The worktop of a delivery cart is a 6 mm ABS panel above a 2 mm aluminium plate. Several crosswise supports hold the two apart and tie them together.

- Clear height between plate and panel: 25 mm.
- The plate rests on the cabinet's side walls, 486 mm apart, with open space beneath.
- Bars run along both sides, their inner faces 229 mm from the centreline. Cables beside them need 30 mm.
- The worktop's upper face must show no fixings, and the worktop must come off the plate for access to the wiring.
- Someone may set 100 N down on a single support.
- Dry space, no cleaning. With four in each cart, 80 are needed a year.

The clear height settles the support's 25 mm, and the rest can be plain strip. ABS bonds to the ABS panel with solvent, so nothing shows above. Strip is sawn to length, with no machining except two holes and no paint, since it is hidden.

Each rib is 390 mm long and ends 34 mm from the side bars, which leaves the cables their way. Its 12 mm width leaves 3.5 mm of material on each side of a 5 mm hole.

Two such holes in the underside, 180 mm either side of the middle and 11 mm deep, take M4 inserts. Screws come up through the plate, so the worktop lifts off with its ribs.

Even if 100 N rests on only 10 mm of a rib's length, it presses with 100 / (12 × 10) = 0.8 MPa, which is little for ABS. Bending between the walls asks more of it: a rib that bore 100 N at its middle alone, over the full 486 mm, would see (100 × 486 / 4) / (12 × 25² / 6) = 9.7 MPa. That is about a quarter of the 40 MPa or so at which ABS yields, and the bonded panel takes a share.

The model, in build123d:

```python
"""Top rib."""

from build123d import *

RIB_W = 12
RIB_HALF = 195
RIB_SCREW_Y = 180
STRINGER_H = 25
INSERT_D = 5
INSERT_HOLE = 11
X, Y, Z = Vector(1, 0, 0), Vector(0, 1, 0), Vector(0, 0, 1)
SIDES = (-1, 1)
UP, DOWN = (Align.CENTER, Align.CENTER, Align.MIN), (Align.CENTER, Align.CENTER, Align.MAX)


def at(origin, z=Z, x=None):
    """A place whose own z axis points along z."""
    return Location(Plane(Vector(origin), x_dir=x or (Y if abs(Vector(z).X) > 0.9 else X), z_dir=z))


def drill(places, d, depth):
    """Holes that go down from the given places."""
    with Locations(*places):
        Cylinder(d / 2, depth, align=DOWN, mode=Mode.SUBTRACT)


RIB_SEATS = [at((0, s * RIB_SCREW_Y, 0), -Z) for s in SIDES]

# Carries the worktop's panel, and is screwed to the aluminium plate
with BuildPart() as rib:
    Box(RIB_W, 2 * RIB_HALF, STRINGER_H, align=UP)
    drill(RIB_SEATS, INSERT_D, INSERT_HOLE)

result = rib.part
```
